- Purpose: brings a lamp's light on to a camera's line of sight, just in front of the lens.
- Datum: the point where line of sight and lamp beam cross at right angles.
- Mounting: a flat rail, 42 mm from the datum, parallel to the line of sight; two M5 screws, 13 mm to each side.
- Lens front: 32 mm before the datum.
- Splitter glass: at 45 deg on a sleeve 37.9 mm across, lying along the lamp beam. It reaches from 15 mm on the lamp's side to 25 mm beyond the datum, and must be turned to its angle and locked, on a flat that faces away from the rail, 14 to 22 mm beyond the datum.
- Light guide: 15 mm spigot, 30 mm long, its end 33 mm from the datum, removable by hand.
- Condenser lens: 12 mm across, flat face 20.5 mm from the datum, toward the guide.
- Half the light passes straight through the glass and must not return to the camera.
- Clear view: 24 mm.
- Two a year, for a dark room.

Guide, condenser and glass must share one axis, so I mill a single block from aluminium 6061-T6 bar and anodise it black. It measures 67 x 88 x 50 mm. Fifty millimetres along the line of sight leaves 7 mm to the lens and 6 mm of wall beside the sleeve.

A 38 mm well enters from the side opposite the lamp. Its floor, 15 mm past the datum, stops the sleeve, and an M4 set screw from the side locks its angle. The well stays open at the far end, so the unused half of the light leaves instead of striking a wall.

From the other end a 15 mm reamed socket, 31 mm deep, takes the guide, with an M4 thread for a thumbscrew. Between socket and well lies a 10 mm hole, opened to 12.1 mm from the well's side. The condenser goes in from there and is glued against the step; nothing else keeps it from dropping on to the glass when the lamp's side is up.

The 24 mm view is drilled straight across the well. Two blind M5 threads, 10 mm deep, meet the rail.

The part in build123d (millimetres):

```python
"""Splitter block. The well stays open: the half of the light that goes straight on leaves there."""

from math import radians, tan
from typing import NamedTuple
from build123d import *

PITCH = {3: 0.5, 4: 0.7, 5: 0.8, 6: 1, 8: 1.25, 10: 1.5, 12: 1.75, 16: 2}
FERRULE = (15, 30, 38)
CAMERA_FLAT = 36
PAD = (40, (-55, 46), 6)
HEAD_X = CAMERA_FLAT + PAD[2]
CAMERA_S = 217
CLAMP_SCREW_Y = 13
SPLITTER_S, SPLITTER_HALF, SPLITTER_SOCKET, SPLITTER_BORE, WELL_TOP, BEAM_D = 393, 25, 63, 38, 15, 24
HOLDER_FLAT = (18, -22, -14)
CONDENSER, CONDENSER_Z = (12, 1.5, 4.3), 20.5  # diameter, rim, middle; the light guide ends in its focus
UP, DOWN = (0, 0, 1), (0, 0, -1)
HANG = (Align.CENTER, Align.CENTER, Align.MAX)


def facing(at, z_dir, x_dir=None):
    return Plane(at, x_dir=x_dir, z_dir=z_dir).location


def polygon(corners):
    """A sketch through corners; a third number rounds that corner."""
    with BuildSketch() as sketch:
        Polygon(*[c[:2] for c in corners], align=None)
        for x, y, radius in (c for c in corners if len(c) == 3):
            fillet(sketch.vertices().sort_by_distance((x, y, 0))[0], radius)
    return sketch.sketch


class Drilling(NamedTuple):
    """One hole: its mouth, its way in, and what is done to it."""

    at: tuple
    along: tuple
    d: float
    depth: float
    kind: str = "plain"  # plain, tap or ream
    blind: bool = False
    counterbore: tuple = None
    countersink: float = 0
    pitch: float = 0

    @property
    def drill(self):
        return round({"plain": self.d, "tap": self.d - self.pitch, "ream": self.d - 0.2}[self.kind] * 20) / 20

    @property
    def drilled(self):
        """Depth of the drill's full diameter."""
        return self.depth + self.blind * {"plain": 0, "tap": 3 * self.pitch, "ream": 0.6}[self.kind]


def cross(at, along, d, depth, tap=False, **more):
    return [Drilling(at, along, d, depth, **({"kind": "tap", "pitch": PITCH[d]} if tap else {}) | more)]


def drill(drillings):
    """Takes the holes out of the part that is being built."""
    tools = []
    for hole in drillings:
        r, tip = hole.d / 2, hole.drill / 2
        mouth = [(r, 0)]
        if hole.counterbore:
            mouth = [(hole.counterbore[0] / 2, 0), (hole.counterbore[0] / 2, hole.counterbore[1]), (r, hole.counterbore[1])]
        if hole.countersink:
            mouth = [(hole.countersink / 2, 0), (r, hole.countersink / 2 - r)]
        floor = [(0, hole.depth)]
        if hole.blind:
            floor = [(tip, hole.depth), (tip, hole.drilled)] * (hole.kind != "plain") + [(0, hole.drilled + tip / tan(radians(59)))]
        section = Face(Wire.make_polygon([(x, 0, z) for x, z in [(0, 0), *mouth, (r, hole.depth), *floor]]))
        tools.append(Solid.revolve(section, 360, Axis.Z).moved(facing(hole.at, hole.along)))
    if tools:
        add(tools, mode=Mode.SUBTRACT)


SPLITTER_SPOTS = [(SPLITTER_S - CAMERA_S, y) for y in (-CLAMP_SCREW_Y, CLAMP_SCREW_Y)]
THUMB_Z = SPLITTER_SOCKET - FERRULE[1] / 2
SPLITTER_BEAM = cross((0, SPLITTER_HALF, 0), (0, -1, 0), BEAM_D, 2 * SPLITTER_HALF)
SPLITTER_GUIDE = cross((0, 0, SPLITTER_SOCKET), DOWN, FERRULE[0], FERRULE[1] + 1, kind="ream", blind=True)
CONDENSER_SEAT = cross((0, 0, WELL_TOP), UP, CONDENSER[0] - 2, SPLITTER_SOCKET - FERRULE[1] - WELL_TOP, counterbore=(CONDENSER[0] + 0.1, CONDENSER_Z - WELL_TOP))
HOLDER_SCREW_Z = sum(HOLDER_FLAT[1:]) / 2
SPLITTER_HOLES = ([h for _, z in SPLITTER_SPOTS for h in cross((HEAD_X, 0, z), (-1, 0, 0), 5, 10, tap=True, blind=True)]
    + cross((-SPLITTER_HALF, 0, THUMB_Z), (1, 0, 0), 4, SPLITTER_HALF - FERRULE[0] / 2 + 0.5, tap=True))
HOLDER_THREAD = cross((-SPLITTER_HALF, 0, HOLDER_SCREW_Z), (1, 0, 0), 4, SPLITTER_HALF - SPLITTER_BORE / 2 + 0.5, tap=True)


def splitter_outline():
    return Plane.XZ * polygon([(-SPLITTER_HALF, -SPLITTER_HALF, 3), (HEAD_X, -SPLITTER_HALF, 1), (HEAD_X, SPLITTER_SOCKET, 3), (-SPLITTER_HALF, SPLITTER_SOCKET, 3)])


with BuildPart() as part:
    extrude(splitter_outline(), SPLITTER_HALF, both=True)
    with Locations((0, 0, WELL_TOP)):
        Cylinder(SPLITTER_BORE / 2, SPLITTER_HALF + WELL_TOP, align=HANG, mode=Mode.SUBTRACT)
    drill(SPLITTER_BEAM + SPLITTER_GUIDE + CONDENSER_SEAT + SPLITTER_HOLES + HOLDER_THREAD)

result = part.part
```
